A toy squirrel needs a separate black nose that sits in a socket in its muzzle. The socket is a rounded triangle, point down, about 9.5 mm wide and 8.7 mm high at its flat floor, and it flares slightly toward the front. The floor is 1.6 mm thick, with a 2.5 mm hole in the middle that can be reached from behind only until the muzzle is screwed to the face, whose wall then covers it. Small children will pull at the nose and bite it, so it has to hold 90 N straight forward and must never come loose. We need 100,000 a year.

A part this small must not depend on glue alone, so a 2.3 x 8 tapping screw holds it from behind. After the 1.6 mm floor, 6.4 mm of screw is left, and the pilot hole is 6.9 mm deep. About 4.6 mm of that is full thread. At 90 N the plastic round it shears at 90 / (3.14 x 2.3 x 4.6) = 2.7 MPa, which is little for ABS.

The nose is a solid, rounded button about 9 mm across. Its back is cut flat 3 mm behind the widest line, so it sits squarely on the socket's floor. The mould parts at that widest line: the front draws one way, and the back with its hole the other. Black ABS saves painting. The socket's shape stops the nose from turning on its single screw.

The model, in build123d:

```python
"""Nose."""

from functools import cache
from math import cos, pi, radians, sin, tan
from build123d import *

DRAFT = 0.6
LEAD = 0.3
PILOT = 1.9
NOSE = ((-2, -4, 2, -4, 3), (-5, 0, 5, 0, 5.5), (-4.5, 3.5, 4.5, 3.5, 4))
NOSE_BACK, NOSE_BORE = 3, 3.9  # its seat and its screw's hole, from its widest line


def faired(rows, s):
    """The row at s, 0 to 1, on the cubic spline that the rows guide."""
    spans = len(rows) - 3
    k = min(max(int(s * spans), 0), spans - 1)
    t = s * spans - k
    weights = ((1 - t) ** 3, 3 * t**3 - 6 * t**2 + 4, -3 * t**3 + 3 * t**2 + 3 * t + 1, t**3)
    return [sum(w * v for w, v in zip(weights, column)) / 6 for column in zip(*rows[k:k + 4])]


@cache
def capped(rows):
    """The rows with a round end beyond the first and the last."""
    def end(row, inner):
        xa, ya, xb, yb, deep = row
        out = Vector(yb - ya, xa - xb) * 0.12
        middle = Vector(xa + xb, ya + yb) / 2
        tip = middle + out * (1 if out.dot(middle - Vector(inner[0] + inner[2], inner[1] + inner[3]) / 2) > 0 else -1)
        return (xb, yb, xa, ya, -deep), (tip.X, tip.Y, tip.X, tip.Y, 0)
    return (*end(rows[0], rows[1]), *rows, *end(rows[-1], rows[-2])[::-1])


def spot(rows, full, s, t, inset=0.0, depth=1.0):
    """The point at s along the rows and at the angle t over the rung, inset from the surface."""
    def at(s, t):
        xa, ya, xb, yb, deep = faired(capped(rows), s)
        swell = 1 + full * sin(2 * t) ** 2
        return Vector(xa + xb + (xa - xb) * cos(t) * swell, ya + yb + (ya - yb) * cos(t) * swell, 2 * deep * depth * sin(t) * swell) / 2

    def normal(s, t, step=1e-3):
        return (at(s + step, t) - at(s - step, t)).cross(at(s, t + step) - at(s, t - step)).normalized()
    if not inset:
        return at(s, t)
    outward = 1 if normal(0.5, pi / 2).Z > 0 else -1
    return at(s, t) - normal(min(max(s, 0.002), 0.998), pi / 2 if s in (0, 1) else t) * inset * outward


def stations(rows, steps=4):
    count = (len(rows) + 1) * steps
    return [k / count for k in range(1, count)]


@cache
def whole(rows, full, inset=0.0, depth=1.0, back=1.0):
    """A body closed all round; its back has a depth of its own."""
    sections = []
    for s in stations(rows):
        ring = [spot(rows, full, s, pi * k / 10, inset, depth if 0 <= k <= 10 else back) for k in range(-5, 15)]
        sections.append(Wire([Edge.make_spline(ring, periodic=True, parameters=list(range(21)))]))
    first, last = (Vertex(*tuple(spot(rows, full, s, 0, inset, depth))[:2], 0) for s in (0, 1))
    return Solid.make_loft([first, *sections, last])


def post(at, d, z0, z1, mode=Mode.ADD, draft=DRAFT):
    wide = d / 2 + abs(z1 - z0) * tan(radians(draft))
    plane = Plane((*tuple(at)[:2], z0), x_dir=(1, 0, 0), z_dir=(0, 0, z1 - z0))
    add(Solid.make_cone(d / 2, wide, abs(z1 - z0), plane) if draft else Solid.make_cylinder(d / 2, abs(z1 - z0), plane), mode=mode)


def lead_in(at, d, z0, z1):
    post(at, d - 0.2, z0 + (LEAD + 0.1) * (1 if z1 > z0 else -1), z0, Mode.SUBTRACT, 45)


def bore(at, d, z0, z1, lead=False):
    """A plain hole from its mouth at z0."""
    post(at, d, z0, z1, Mode.SUBTRACT, 0)
    if lead:
        lead_in(at, d, z0, z1)


def deep_bore(at, d, z0, z1, seat=0.0):
    """A drafted hole from its mouth at z0, with a lead-in. It may begin as a plain seat, which ends in a shoulder."""
    start = z0 + seat * (1 if z1 > z0 else -1)
    post(at, d - 0.5 * bool(seat) - 2 * abs(z1 - start) * tan(radians(DRAFT)), z1, start, Mode.SUBTRACT)
    if seat:
        bore(at, d, z0, start)
    lead_in(at, d, z0, z1)


@cache
def make_nose():
    with BuildPart() as nose:
        add(whole(NOSE, 0.02, 0, 1, 1.5))
        split(bisect_by=Plane.XY.offset(-NOSE_BACK))
        deep_bore((0, 0), PILOT, -NOSE_BACK, NOSE_BORE)
    return nose.part


result = make_nose()
```
